This is the cylinder and mount of a fixture's air-driven locating pin, 1,000 a year. Positions are (y, z) from the rod axis, depths from the front face. The fixture takes the +z or +y face, 22.5 mm off axis: M8 at 25 and 57, 8 H7 dowels at 41, rows ±15, 10 deep. The cap has M5 screws (±17.5, ±17.5) and 5 mm dowels (±18, 8). A bushed 28 mm guide sleeve, collar 31.5 x 2.5, ends at 58.6; its 4 mm side pins, at 6, reach ±17.5. Next come a 16 x 22 x 2.7 rod seal and a 30 mm piston, its seal running from 66.8 to 109.8. A 30 mm closure plug starts at 112.3; its oval flange, a 32 mm hub with 11 mm ears, seats at 121, with M4 screws 19 off axis at -45° and 135°. The sensor housing meets the rear at 125: M3 (±18.5, 0), 3 mm dowels (-17.5, -17.5) and (17.5, 13). Air: 2 to 8 bar, two G1/8 fittings.

One 45 mm square block of 6061-T6 serves as mount, guide seat and cylinder, so no liner is needed. It is milled and drilled, then bored from both ends.

The mounting rows at the shared edge cross each other. Both patterns are drilled before reaming and tapping, and the two crossing dowel holes end flat to keep a strip of the far wall whole.

A wall with a 16.5 mm bore parts the guide's 28 mm seat from the chamber, which starts at 63. The rod seal lies in a 22 mm seat just ahead of it. Two 4 mm wide notches, 8.5 deep, take the sleeve's side pins.

The ports lie on the -y face, away from both mounts. Their 2 mm feed holes lean to the rear. The front one opens at the chamber's front wall. The rear one opens in a ramped 31 mm undercut that starts at 110.3, just behind the piston seal's travel, so the seal passes no hole. The cylinder is hard anodised against wear; seats and threads are masked.

The model, in build123d:

```python
"""Body."""

import math
from build123d import *

SIDE = 45
HALF = SIDE / 2
BODY_L = 125
CAP_L = 12
STROKE = 40
BORE = 30
EDGE = 0.5  # broken edges and lead-ins
SMALL_EDGE = 0.3
PIN_FIT = 0.02  # pin holes are reamed so much under, for a press fit
END_PLAY = 0.2
POINT, FLAT_POINT = 140, 180  # drills
TAP_DRILL = {3: 2.5, 4: 3.3, 5: 4.2, 6: 5, 8: 6.8}
MOUNT_D, MOUNT_DEPTH, MOUNT_ROWS = 8, 10, 30
MOUNT_FIRST, MOUNT_PITCH, MOUNT_DOWEL = 25, 32, 41
MOUNT_DRILLED = 12
MOUNT_THREADS = [(-MOUNT_FIRST - k * MOUNT_PITCH, s * MOUNT_ROWS / 2) for k in (0, 1) for s in (1, -1)]
MOUNT_DOWELS = {s: (-MOUNT_DOWEL, s * MOUNT_ROWS / 2) for s in (1, -1)}
TOP_SHARED, SIDE_SHARED = 1, -1  # each face's row at the edge that the two share
REAM_STOCK, REAM_ROOM = 0.2, 0.6  # a reamed hole is drilled so much smaller and deeper
PORT_D = 9.728
PORT_CORE = 8.8
PORT_THREAD, PORT_DEPTH = 7.5, 9
PORT_Z = -13.5
PORT_FIRST, PORT_SPACING = 58, 48  # for this stroke
PORTS = [-PORT_FIRST, -PORT_FIRST - PORT_SPACING]
FEED_D, FEED_OFFSET, FEED_POINT = 2, 3.3, 118
FEEDS = [(15, 11), (30, 8.5)]  # each feed hole's lean to the rear, and its length
CAP_SCREW_D = 5
CAP_SCREW_SQUARE = 35
CAP_THREAD, CAP_DRILLED = 12, 14.5
CAP_SCREWS = [(a * CAP_SCREW_SQUARE / 2, b * CAP_SCREW_SQUARE / 2) for a, b in ((1, 1), (-1, 1), (-1, -1), (1, -1))]
CAP_DOWEL_D, CAP_DOWEL_L = 5, 20
CAP_DOWELS = [(18, 8), (-18, 8)]
SCRAPER_RECESS = 4
SCRAPER_X = CAP_L - SCRAPER_RECESS
BUSH_D = 19
FRONT_BUSH_L, REAR_BUSH_L = 11, 6
FRONT_BUSH_X = SCRAPER_X - END_PLAY
SLOT_W = 7
OVERRUN = 1.2  # as far as the piston's soft stops can give, at each end of the stroke
SLOT_END = FRONT_BUSH_X - FRONT_BUSH_L - SLOT_W / 2
CROSS_PIN_X = SLOT_END - OVERRUN - STROKE
SLOT_START = CROSS_PIN_X - OVERRUN
PIN_D = 4
SLEEVE_D = 28
COLLAR_SEAT_D = 32
COLLAR_L = 2.5
CLOCK_PIN_L = 8
CLOCK_PIN_Y = BUSH_D / 2
NOTCH_DEPTH = 8.5
REAR_BUSH_X = SLOT_START - SLOT_W / 2 - REAR_BUSH_L
ROD_SEAL_D = 22
ROD_SEAL_ROOM = 3
WALL_BORE, WALL_LAND = 16.5, 1.4
CHAMBER_X = REAR_BUSH_X - ROD_SEAL_ROOM - WALL_LAND
UNDERCUT_D, UNDERCUT_X, UNDERCUT_L, UNDERCUT_RAMP = 31, -110.3, 5.7, 1.4  # the rear feed opens in it, so the piston seal passes no edge
OVAL_D, OVAL_EAR_D, OVAL_ANGLE = 32, 11, -45
OVAL_ROOM, OVAL_DEPTH = 2, 4  # its recess in the body: on the diameter, and deep
CLOSURE_SCREW_D = 4
CLOSURE_SCREW_R = 19
CLOSURE_THREAD = 9.5
CLOSURE_DRILLED = 11
REAR_SCREW_D = 3
REAR_SCREW_Y = 18.5
REAR_SCREWS = [(REAR_SCREW_Y, 0), (-REAR_SCREW_Y, 0)]
REAR_SPOT_D, REAR_THREAD, REAR_DRILLED = 5, 10.5, 11.5  # in the body
REAR_DOWELS = [(-17.5, -17.5), (17.5, 13)]  # uneven, so that it goes on one way only
REAR_DOWEL_D = 3
REAR_DOWEL_L = 24
REAR_DOWEL_OUT = 16
DOWN = (Align.CENTER, Align.CENTER, Align.MAX)
TOP_FACE = Plane.XY.offset(HALF)
SIDE_FACE = Plane((0, HALF, 0), x_dir=(1, 0, 0), z_dir=(0, 1, 0))
PORT_FACE = Plane.XZ.offset(HALF)


def front_at(x, points):
    """Places (y, z) on a face that looks forward."""
    return Locations(*[Plane((x, y, z), z_dir=(1, 0, 0)) for y, z in points])


def back_at(x, points):
    """Places (y, z) on a face that looks back."""
    return Locations(*[Plane((x, y, z), z_dir=(-1, 0, 0)) for y, z in points])


def half_section(points):
    """The face to revolve about x, from its corners (x, diameter)."""
    with BuildSketch() as section:
        with BuildLine():
            Polyline([(x, d / 2) for x, d in points], close=True)
        make_face()
    return section.sketch


def point_length(d, angle=POINT):
    return d / 2 / math.tan(math.radians(angle / 2))


def blind_hole(d, depth, core=None, core_depth=None, mouth=0, angle=POINT):
    """A drilled hole down from z = 0; with a core it is tapped or reamed to d for its depth."""
    core, core_depth = core or d, core_depth or depth
    wall = [(d / 2 + mouth, 0), (d / 2, -mouth), (d / 2, -depth), (core / 2, -depth), (core / 2, -core_depth)]
    with BuildPart() as hole:
        with BuildSketch(Plane.XZ):
            with BuildLine():
                Polyline((0, 0), *dict.fromkeys(wall), (0, -core_depth - point_length(core, angle)), close=True)
            make_face()
        revolve(axis=Axis.Z)
    return hole.part


def tapped_hole(d, depth, drilled):
    return blind_hole(d, depth, TAP_DRILL[d], drilled)


def reamed_hole(d, depth, mouth=SMALL_EDGE, angle=POINT):
    return blind_hole(d, depth, round(d) - REAM_STOCK, depth + REAM_ROOM, mouth, angle)


def cut_square(top, bottom):
    """The 45 section's corners (y, z), anticlockwise, with the upper and lower edges chamfered."""
    return [(HALF, bottom - HALF), (HALF, HALF - top), (HALF - top, HALF), (top - HALF, HALF),
            (-HALF, HALF - top), (-HALF, bottom - HALF), (bottom - HALF, -HALF), (HALF - bottom, -HALF)]


def polar(r, angle):
    return r * math.cos(math.radians(angle)), r * math.sin(math.radians(angle))


CLOSURE_SCREWS = [polar(s * CLOSURE_SCREW_R, OVAL_ANGLE) for s in (1, -1)]


def oval_corners(off):
    """Where the closure flange's straight sides touch its hub and ears (y, z), anticlockwise, with the outline moved outward."""
    lean = math.degrees(math.acos((OVAL_D - OVAL_EAR_D) / 2 / CLOSURE_SCREW_R))
    hub, ear = OVAL_D / 2 + off, OVAL_EAR_D / 2 + off
    corners = []
    for (y, z), angle in zip(CLOSURE_SCREWS, (OVAL_ANGLE, OVAL_ANGLE + 180)):
        touch = [polar(ear, angle + s * lean) for s in (-1, 1)]
        corners += [polar(hub, angle - lean), *[(y + a, z + b) for a, b in touch], polar(hub, angle + lean)]
    return corners


def oval(off=0):
    corners = oval_corners(off)
    with BuildSketch() as outline:
        with BuildLine():
            for k in range(0, 8, 2):
                Line(corners[k], corners[k + 1])
                RadiusArc(corners[k + 1], corners[(k + 2) % 8], -(OVAL_D if k % 4 else OVAL_EAR_D) / 2 - off)
        make_face()
    return outline.sketch


def feed_way(port_x, lean):
    """A feed hole's mouth on its port's floor, and its direction."""
    along, back = polar(1, lean)
    return Vector(port_x - FEED_OFFSET, PORT_DEPTH - HALF, PORT_Z), Vector(-back, along, 0)


BORE_LEAD = (1, 2 * math.tan(math.radians(30)))  # length, and what the diameter opens by
FLANGE_X, SEAT_FLOOR, SEAL_FLOOR = OVAL_DEPTH - BODY_L, REAR_BUSH_X - END_PLAY, REAR_BUSH_X - ROD_SEAL_ROOM
SLEEVE_SEAT = [
    (0, COLLAR_SEAT_D + 2 * SMALL_EDGE), (-SMALL_EDGE, COLLAR_SEAT_D), (-COLLAR_L, COLLAR_SEAT_D),
    (-COLLAR_L, SLEEVE_D + 2 * EDGE), (-COLLAR_L - EDGE, SLEEVE_D), (SEAT_FLOOR, SLEEVE_D),
    (SEAT_FLOOR, ROD_SEAL_D + 2 * SMALL_EDGE), (SEAT_FLOOR - SMALL_EDGE, ROD_SEAL_D), (SEAL_FLOOR, ROD_SEAL_D)]
UNDERCUT = [(UNDERCUT_X, BORE), (UNDERCUT_X - UNDERCUT_RAMP, UNDERCUT_D), (UNDERCUT_X - UNDERCUT_L + UNDERCUT_RAMP, UNDERCUT_D), (UNDERCUT_X - UNDERCUT_L, BORE)]
CYLINDER = [(CHAMBER_X, BORE), *UNDERCUT, (FLANGE_X + BORE_LEAD[0], BORE), (FLANGE_X, BORE + BORE_LEAD[1])]
FLANGE_RECESS = [(FLANGE_X, OVAL_D + OVAL_ROOM), (-BODY_L, OVAL_D + OVAL_ROOM)]
BODY_BORE = [*SLEEVE_SEAT, (SEAL_FLOOR, WALL_BORE), (CHAMBER_X, WALL_BORE), *CYLINDER, *FLANGE_RECESS]

# The cylinder is fine bored and hard anodised; the outside, the seats and the threads are masked and stay bright
with BuildPart() as body:
    with BuildSketch(Plane.YZ):
        Polygon(*cut_square(EDGE, EDGE), align=None)
    extrude(amount=-BODY_L)
    chamfer(body.faces().filter_by(Axis.X).edges(), EDGE)
    extrude(Plane.YZ.offset(-BODY_L) * oval(OVAL_ROOM / 2), OVAL_DEPTH, dir=(1, 0, 0), mode=Mode.SUBTRACT)
    revolve(half_section([(0, 0), *BODY_BORE[:-2], (FLANGE_X, 0)]), Axis.X, mode=Mode.SUBTRACT)
    # Mounting patterns; at the shared edge their holes run into each other, so both are drilled before either is reamed or tapped
    # There each dowel hole ends flat inside the other, and leaves a strip of its far wall whole
    for face, shared in ((TOP_FACE, TOP_SHARED), (SIDE_FACE, SIDE_SHARED)):
        with Locations(face):
            with Locations(*MOUNT_THREADS):
                add(tapped_hole(MOUNT_D, MOUNT_DEPTH, MOUNT_DRILLED), mode=Mode.SUBTRACT)
            with Locations(MOUNT_DOWELS[-shared]):
                add(reamed_hole(MOUNT_D, MOUNT_DEPTH), mode=Mode.SUBTRACT)
            with Locations(MOUNT_DOWELS[shared]):
                add(reamed_hole(MOUNT_D, MOUNT_DEPTH, angle=FLAT_POINT), mode=Mode.SUBTRACT)
    # Ports, each with a feed hole that meets the bore beyond the piston seal's travel
    with Locations(PORT_FACE):
        with Locations(*[(x, PORT_Z) for x in PORTS]):
            Cylinder(PORT_D / 2, PORT_THREAD, align=DOWN, mode=Mode.SUBTRACT)
            Cylinder(PORT_CORE / 2, PORT_DEPTH, align=DOWN, mode=Mode.SUBTRACT)
    for x, (lean, length) in zip(PORTS, FEEDS):
        mouth, way = feed_way(x, lean)
        with Locations(Plane(mouth - way * FEED_D, z_dir=-way)):
            add(blind_hole(FEED_D, FEED_D + length, angle=FEED_POINT), mode=Mode.SUBTRACT)
    # Front face: cap screws, cap dowels, and the notches that clock the sleeve
    with front_at(0, CAP_SCREWS):
        add(tapped_hole(CAP_SCREW_D, CAP_THREAD, CAP_DRILLED), mode=Mode.SUBTRACT)
    with front_at(0, CAP_DOWELS):
        add(reamed_hole(CAP_DOWEL_D - PIN_FIT, CAP_DOWEL_L / 2), mode=Mode.SUBTRACT)
    with BuildSketch(Plane.YZ):
        SlotCenterToCenter(2 * (CLOCK_PIN_Y + CLOCK_PIN_L), PIN_D)
    extrude(amount=-NOTCH_DEPTH, mode=Mode.SUBTRACT)
    # Rear face: closure screws, housing screws and dowels
    with back_at(FLANGE_X, CLOSURE_SCREWS):
        add(tapped_hole(CLOSURE_SCREW_D, CLOSURE_THREAD, CLOSURE_DRILLED), mode=Mode.SUBTRACT)
    with back_at(-BODY_L, REAR_SCREWS):
        add(tapped_hole(REAR_SCREW_D, REAR_THREAD, REAR_DRILLED), mode=Mode.SUBTRACT)
        Cylinder(REAR_SPOT_D / 2, OVAL_DEPTH, align=DOWN, mode=Mode.SUBTRACT)
    with back_at(-BODY_L, REAR_DOWELS):
        add(reamed_hole(REAR_DOWEL_D - PIN_FIT, REAR_DOWEL_L - REAR_DOWEL_OUT), mode=Mode.SUBTRACT)

result = body.part
```
